Design the central body of a micro steering servo. Datum: middle of the whole servo's underside, x toward the output, z up; mm.

Covers meet it at z 3.4 (28.9 × 13.2) and z 20 (29.2 × 13.5). 1.4 screws pass at x ±12.7, y ±4.8.

From below:
- Motor 12 × 10 × 15 at x −6.4, front z 17.2, boss 4.0; 2.34 pinion to z 19.2.
- Sensor 6 × 7 at x 7.2, front z 17.1, 2.2 pilot, 1.5 shaft up, ears 9.2 apart at z 13.9.
- Board: top z 2.2, 0.9 hole at x 9.2, y 4.1.
- Lead: three 1.2 cores side by side on the board, out at the +x end; pinch it there.

Above:
- 1.5 pin at x −0.2; its 10.85 gear rests at z 19.0, with its rim down to 18.4. A 10.74 gear turns above it, z 21.6 to 24.3.
- 0.8 pin at x −6.6; its 10.36 gear rests at z 20.75, with its rim down to 19.85 round a 6.3 hollow that ends at z 20.55.
- Output gear, 3.54 bore, x 7.2, z 24.55 to 26.15.

The supports take 35, 20 and 55 N sideways; the upper cover holds the upper ends of both pins. Hold centres to 0.02 in humid air. 200,000 a year.

Gear centres must hold in humid air, so I use PC-ABS, which swells far less than nylon. It is injection moulded and cored from both ends, with a 1.0 mm deck between motor bay and gear well.

The output's 55 N acts some 7 mm above the deck. A 3.5 mm tower carries it, tied to three walls by gussets; the fourth side stays open for the gears. Its bore is 1.6 mm at the top, so the sensor's shaft passes without touching.

The 0.8 mm pin falls almost over the motor's axis. It therefore stands on a hood that bridges the pinion and opens toward the 10.85 mm gear. Its hole is 0.9 mm deep and leaves a 0.45 mm floor. The 1.5 mm pin goes 1.5 mm deep. Both holes are 1% under the pin's size, for a press fit. That grip is only 0.015 and 0.008 mm, and the usual moulding tolerance would let the holes come out 0.042 mm larger, which would leave the pins up to 0.027 and 0.034 mm loose. So I hold these two holes to 1.475 to 1.495 and 0.785 to 0.795 mm: they are measured on the first shots, and their core pins ground or replaced until the holes stay within these limits. Pins ground to h5, at most 0.004 mm under size, are then gripped even in the largest holes. Tighter holes could split the bosses; the hood's has only 0.5 mm of wall round its pin.

Ribs locate the motor's flats and the sensor's body. A lip 0.5 mm high locates the upper cover.

CAD program (build123d, mm):

```python
"""Middle case."""

from collections import namedtuple
from functools import cache
from math import radians, tan
from build123d import *

LENGTH, WIDTH, CORNER = 29.2, 13.5, 0.5  # at the upper seam, where the case is widest
WALL = 1.1
GEAR_WALL = 1.05
DRAFT = 0.5
LOWER_SEAM = 3.4
UPPER_SEAM = 20.0
LIP_HEIGHT, REBATE_INSET, LIP_PLAY = 0.5, 0.55, 0.03
SCREW_X, SCREW_Y = 12.7, 4.8
COLUMN_R = 1.7
WELL_COLUMN_R = 1.8
SCREW_D = 1.4
SCREW_CLEAR_D, SCREW_PILOT_D = 1.55, 1.15
INSIDE_R = 0.3  # in the corners of the rooms
LEAD_IN = 0.15  # at the mouths of small holes
Stage = namedtuple("Stage", "module pinion wheel centres shifts addenda backlash swell", defaults=[0])
STAGES = [
    Stage(0.2, 9, 52, 6.2, (0.45, 0.08), (0.9, 1.05), 0.04, swell=0.007),
    Stage(0.25, 11, 41, 6.4, (0.1, -0.48), (1.05, 0.7), 0.05),
    Stage(0.3, 8, 34, 6.4, (0.35, 0.0), (0.95, 0.9), 0.03),
    Stage(0.5, 9, 20, 7.4, (0.2, 0.12), (1.05, 0.78), 0.03),
]
CENTRES = [stage.centres for stage in STAGES]
OUTPUT_X = 7.2
CENTRE_X = OUTPUT_X - CENTRES[3]
SECOND_X = CENTRE_X - CENTRES[2]
MOTOR_X = CENTRE_X - CENTRES[0]
DECK_UNDER, DECK_TOP = 17.2, 18.2
HOOD_D, HOOD_ROOM_D, HOOD_LEAN, HOOD_CEILING, HOOD_TOP, HOOD_CLEAR_R = 6.0, 3.2, 10, 19.4, 20.35, 5.6
SEAT_D, SEAT_TOP, HOOD_BOSS_D, HOOD_SEAT = 3.3, 19.0, 1.8, 20.75  # the bosses in which the two pins stand
TOWER_D, TOWER_BORE, TOWER_JOURNAL, GUSSET_REACH = 3.5, 1.6, 1.6, 7.4
RIB, RIB_PITCH, MOTOR_RIB_HEIGHT, POCKET_PLAY, FUNNEL = 1.1, 4.0, 7.0, 0.05, 0.3
POT_SCREW_PITCH = 9.2
POT_BOSS = 3.2
PEG_X, PEG_Y, PEG_D, PEG_RIB = OUTPUT_X + RIB_PITCH / 2, 4.1, 0.8, 1.4  # it clocks the board about the motor's boss
CENTRE_PIN_D = 1.5
CENTRE_PIN_Z = 17.5
SECOND_PIN_D = 0.8
SECOND_PIN_Z = 19.85
PIN_PRESS, PIN_CHAMFER, PIN_LEAD_IN = 0.01, 0.1, 0.2  # the middle case grips each pin by a hundredth of its diameter; its holes are held to 1.475 to 1.495 and 0.785 to 0.795
WHEEL_GAP = 0.25
SECOND_FACE = 1.5
THIRD_FACE = 2.7
SECOND_Z = 19.85
THIRD_Z = SECOND_Z + SECOND_FACE + WHEEL_GAP
OUTPUT_Z = THIRD_Z + THIRD_FACE + WHEEL_GAP
TOWER_TOP = OUTPUT_Z + TOWER_JOURNAL
MOTOR_D = 12.0
MOTOR_FLATS = 10.0
MOTOR_LENGTH = 15.0
MOTOR_BOSS_D = 4.0
MOTOR_SEAT_D = MOTOR_BOSS_D + 0.04  # the deck's hole for the front boss
POT_LENGTH, POT_WIDTH, POT_HEIGHT, POT_CORNER, POT_PILOT_D, POT_PILOT_H = 6.0, 7.0, 3.9, 1.0, 2.2, 0.5
POT_Z, POT_PLATE = DECK_UNDER - 0.1, 0.7  # it seats on the two ears of its back plate
BOARD_WIDTH = 10.6
BOARD_THICKNESS = 0.8
BOARD_TOP = DECK_UNDER - MOTOR_LENGTH
CORE_D = 1.2
LEAD_NOTCH, LEAD_PINCH = 3 * CORE_D + 0.2, 0.25
ON_FLOOR = (Align.CENTER, Align.CENTER, Align.MIN)
HANGING = (Align.CENTER, Align.CENTER, Align.MAX)


def level(z):
    return Plane.XY.offset(z)


def corners(beyond=0.0):
    """The four case screws, or points that lie so much further out."""
    return GridLocations(2 * (SCREW_X + beyond), 2 * (SCREW_Y + beyond), 2, 2)


def case_plan(z, inset=0.0):
    """The outline of the case at height z, less inset all round."""
    less = 2 * (inset + abs(z - UPPER_SEAM) * tan(radians(DRAFT)))
    with BuildSketch(level(z)) as plan:
        RectangleRounded(LENGTH - less, WIDTH - less, max(CORNER - inset, 0.25))
    return plan.sketch


def room(mouth, start, end, wall=WALL, column=COLUMN_R, edge=INSIDE_R):
    """A room between the screw columns, from height start to its floor at end. It narrows by the draft from the height mouth on."""
    with BuildPart() as hollow:
        for z in (start, end):
            lean = abs(z - mouth) * tan(radians(DRAFT))
            less = 2 * (wall + abs(mouth - UPPER_SEAM) * tan(radians(DRAFT)) + lean)
            with BuildSketch(level(z)) as plan:
                Rectangle(LENGTH - less, WIDTH - less)
                with corners(column):
                    RectangleRounded(4 * column + 2 * lean, 4 * column + 2 * lean, column + lean, mode=Mode.SUBTRACT)
                fillet([v for v in plan.vertices() if min(LENGTH - less - 2 * abs(v.X), WIDTH - less - 2 * abs(v.Y)) < 1e-3], INSIDE_R + 0.15 - lean)
        loft()
        if edge:
            fillet(hollow.edges().group_by(Axis.Z)[-1 if end > start else 0], edge)
    return hollow.part


def motor_plan(z, play=0.0, x=0.0):
    with BuildSketch(level(z)) as plan:
        with Locations((x, 0)):
            Circle(MOTOR_D / 2 + play)
            Rectangle(2 * MOTOR_D, MOTOR_FLATS + 2 * play, mode=Mode.INTERSECT)
    return plan.sketch


def pot_plan(z, play=0.0, x=0.0):
    with BuildSketch(level(z)) as plan:
        with Locations((x, 0)):
            RectangleRounded(POT_LENGTH + 2 * play, POT_WIDTH + 2 * play, POT_CORNER + play)
    return plan.sketch


@cache
def make_middle_case():
    rim, pot_mouth, rib_end = UPPER_SEAM + LIP_HEIGHT, POT_Z - POT_HEIGHT + POT_PLATE, DECK_UNDER - MOTOR_RIB_HEIGHT
    pocket, rib_span, tongue = DECK_UNDER - pot_mouth, WIDTH - 2 * WALL + 0.2, LEAD_NOTCH - 4 * LIP_PLAY
    with BuildPart() as case:
        extrude(case_plan(UPPER_SEAM), amount=LOWER_SEAM - UPPER_SEAM, taper=DRAFT)
        # The upper lip stands inside the gear cover, and backs its walls against a pinch
        extrude(case_plan(UPPER_SEAM, REBATE_INSET + LIP_PLAY), amount=LIP_HEIGHT, taper=3)
        # Motor bay below the deck, gear well above it
        add(room(LOWER_SEAM, LOWER_SEAM, DECK_UNDER), mode=Mode.SUBTRACT)
        add(room(rim, rim, DECK_TOP, GEAR_WALL, WELL_COLUMN_R), mode=Mode.SUBTRACT)
        # Rebate for the bottom cover's lip; a tongue is left over the lead
        with BuildPart(mode=Mode.SUBTRACT):
            extrude(case_plan(LOWER_SEAM, REBATE_INSET), amount=LIP_HEIGHT, taper=3)
            with Locations((LENGTH / 2, 0, LOWER_SEAM)):
                Box(4 * WALL, tongue, LIP_HEIGHT, align=ON_FLOOR, mode=Mode.SUBTRACT)
        # A bead under the tongue pinches the lead
        with BuildSketch(Plane.XZ):
            with Locations((LENGTH / 2 - WALL * 2 / 3, LOWER_SEAM)):
                Trapezoid(0.7, LEAD_PINCH, 60, rotation=180, align=(Align.CENTER, Align.MIN))
        extrude(amount=tongue / 2, both=True)
        # Ribs that hold the motor's flats and the potentiometer, cross wall and screw bosses
        with BuildPart():
            with BuildSketch(level(DECK_UNDER)):
                with Locations((MOTOR_X, 0)), GridLocations(RIB_PITCH, 0, 2, 1):
                    Rectangle(RIB, rib_span)
            extrude(amount=-MOTOR_RIB_HEIGHT, taper=DRAFT)
            with BuildSketch(level(DECK_UNDER)):
                with Locations((OUTPUT_X, 0)), GridLocations(RIB_PITCH, 0, 2, 1):
                    Rectangle(RIB, rib_span)
                with Locations((MOTOR_X + MOTOR_D / 2 + WALL / 2, 0)):
                    Rectangle(WALL + 0.2, rib_span)
                    Rectangle(LENGTH / 2 - WALL - MOTOR_X - MOTOR_D / 2, POT_BOSS, align=(Align.MIN, Align.CENTER))
            extrude(amount=-pocket, taper=DRAFT)
            for plan, x, mouth in ((motor_plan, MOTOR_X, rib_end), (pot_plan, OUTPUT_X, pot_mouth)):
                slack = POCKET_PLAY + (DECK_UNDER - mouth) * tan(radians(DRAFT))
                extrude(plan(mouth, slack, x), amount=DECK_UNDER - mouth, taper=DRAFT, mode=Mode.SUBTRACT)
                loft([plan(mouth, slack + FUNNEL, x), plan(mouth + 2.5 * FUNNEL, 0, x)], mode=Mode.SUBTRACT)
        with Locations((OUTPUT_X, 0, pot_mouth)), GridLocations(POT_SCREW_PITCH, 0, 2, 1):
            Cylinder(SCREW_PILOT_D / 2, pocket, align=ON_FLOOR, mode=Mode.SUBTRACT)
            Cone(SCREW_D / 2, SCREW_PILOT_D / 2, 2 * LEAD_IN, align=ON_FLOOR, mode=Mode.SUBTRACT)
        # One rib runs on down to the board, clear of the bottom cover, and ends in a peg
        inner = POT_WIDTH / 2 + POCKET_PLAY
        for outer, end in ((WIDTH / 2 - WALL / 2, LOWER_SEAM + 2 * LIP_HEIGHT), (BOARD_WIDTH / 2, BOARD_TOP)):
            with BuildSketch(level(DECK_UNDER)):
                with Locations((PEG_X, (inner + outer) / 2)):
                    Rectangle(PEG_RIB, outer - inner)
            extrude(amount=end - DECK_UNDER, taper=DRAFT)
        with Locations((PEG_X, PEG_Y, BOARD_TOP)):
            Cylinder(PEG_D / 2, BOARD_THICKNESS, align=HANGING)
        chamfer(case.edges().sort_by(Axis.Z)[0], PIN_LEAD_IN)
        # Hood over the motor pinion, open toward the first gear; it carries the second pin
        with BuildPart():
            with Locations((MOTOR_X, 0, DECK_TOP)):
                Cone(HOOD_D / 2, HOOD_D / 2 - (HOOD_TOP - DECK_TOP) * tan(radians(HOOD_LEAN)), HOOD_TOP - DECK_TOP, align=ON_FLOOR)
            with Locations((CENTRE_X, 0, DECK_TOP)):
                Cone(HOOD_CLEAR_R, HOOD_CLEAR_R + 0.03, HOOD_TOP - DECK_TOP, align=ON_FLOOR, mode=Mode.SUBTRACT)
        with Locations((MOTOR_X, 0, DECK_UNDER)):
            Cylinder(MOTOR_SEAT_D / 2, DECK_TOP - DECK_UNDER, align=ON_FLOOR, mode=Mode.SUBTRACT)
            Cone(MOTOR_BOSS_D / 2 + LEAD_IN, MOTOR_BOSS_D / 2, LEAD_IN, align=ON_FLOOR, mode=Mode.SUBTRACT)
        add(hood_room(), mode=Mode.SUBTRACT)
        # Bosses on which the first and second gear turn; the pins are pressed down to the floors of their holes
        for x, boss_d, foot, top, pin_d, pin_z in (
            (CENTRE_X, SEAT_D, DECK_TOP, SEAT_TOP, CENTRE_PIN_D, CENTRE_PIN_Z),
            (SECOND_X, HOOD_BOSS_D, HOOD_CEILING, HOOD_SEAT, SECOND_PIN_D, SECOND_PIN_Z),
        ):
            seat_r = pin_d * (1 - PIN_PRESS) / 2
            with Locations((x, 0, top)):
                Cone(boss_d / 2, boss_d / 2 - 0.02, top - foot, align=HANGING)
                Cylinder(seat_r, top - pin_z, align=HANGING, mode=Mode.SUBTRACT)
                Cone(seat_r, seat_r + PIN_CHAMFER, PIN_CHAMFER, align=HANGING, mode=Mode.SUBTRACT)
        # Tower, tied to three walls by gussets; its top is the output's lower journal and thrust face
        height = OUTPUT_Z - WHEEL_GAP - DECK_TOP
        with BuildPart():
            with BuildSketch(level(DECK_TOP)):
                with Locations((OUTPUT_X, 0)):
                    Rectangle(RIB, WIDTH - GEAR_WALL - REBATE_INSET)
                    Rectangle(LENGTH / 2 - (GEAR_WALL + REBATE_INSET) / 2 - OUTPUT_X, RIB, align=(Align.MIN, Align.CENTER))
            extrude(amount=height, taper=DRAFT)
            with Locations((OUTPUT_X, 0, DECK_TOP)):
                Cone(GUSSET_REACH, TOWER_D / 2 + RIB / 2, height, align=ON_FLOOR, mode=Mode.INTERSECT)
                Cone(TOWER_D / 2 + height * tan(radians(DRAFT)), TOWER_D / 2, height, align=ON_FLOOR)
        with Locations((OUTPUT_X, 0, TOWER_TOP)):
            Cylinder(TOWER_D / 2, TOWER_JOURNAL + WHEEL_GAP, align=HANGING)
        chamfer(case.edges().sort_by(Axis.Z)[-1], LEAD_IN)
        # The potentiometer's shaft passes through it without touching
        with Locations((OUTPUT_X, 0, DECK_UNDER)):
            Cone(TOWER_BORE / 2 + (TOWER_TOP - DECK_UNDER) * tan(radians(DRAFT)), TOWER_BORE / 2, TOWER_TOP - DECK_UNDER, align=ON_FLOOR, mode=Mode.SUBTRACT)
            Cylinder(POT_PILOT_D / 2 + 0.02, POT_PILOT_H, align=ON_FLOOR, mode=Mode.SUBTRACT)
            Cone(POT_PILOT_D / 2 + LEAD_IN, POT_PILOT_D / 2, LEAD_IN, align=ON_FLOOR, mode=Mode.SUBTRACT)
        # Screw holes, cored from both ends
        reach = (rim - LOWER_SEAM) / 2
        waist_r = SCREW_CLEAR_D / 2 - 0.03
        end_r = waist_r + reach * tan(radians(DRAFT))
        with Locations(level(LOWER_SEAM + reach)), corners():
            Cone(waist_r, end_r, reach, align=ON_FLOOR, mode=Mode.SUBTRACT)
            Cone(end_r, waist_r, reach, align=HANGING, mode=Mode.SUBTRACT)
    return case.part


def hood_room():
    """The room under the hood, in which the motor pinion turns."""
    radius, height = HOOD_ROOM_D / 2, HOOD_CEILING - DECK_TOP
    with BuildPart() as hollow:
        with Locations((MOTOR_X, 0, DECK_TOP)):
            Cone(radius, radius - height * tan(radians(HOOD_LEAN)), height, align=ON_FLOOR)
    return hollow.part


result = make_middle_case()
```
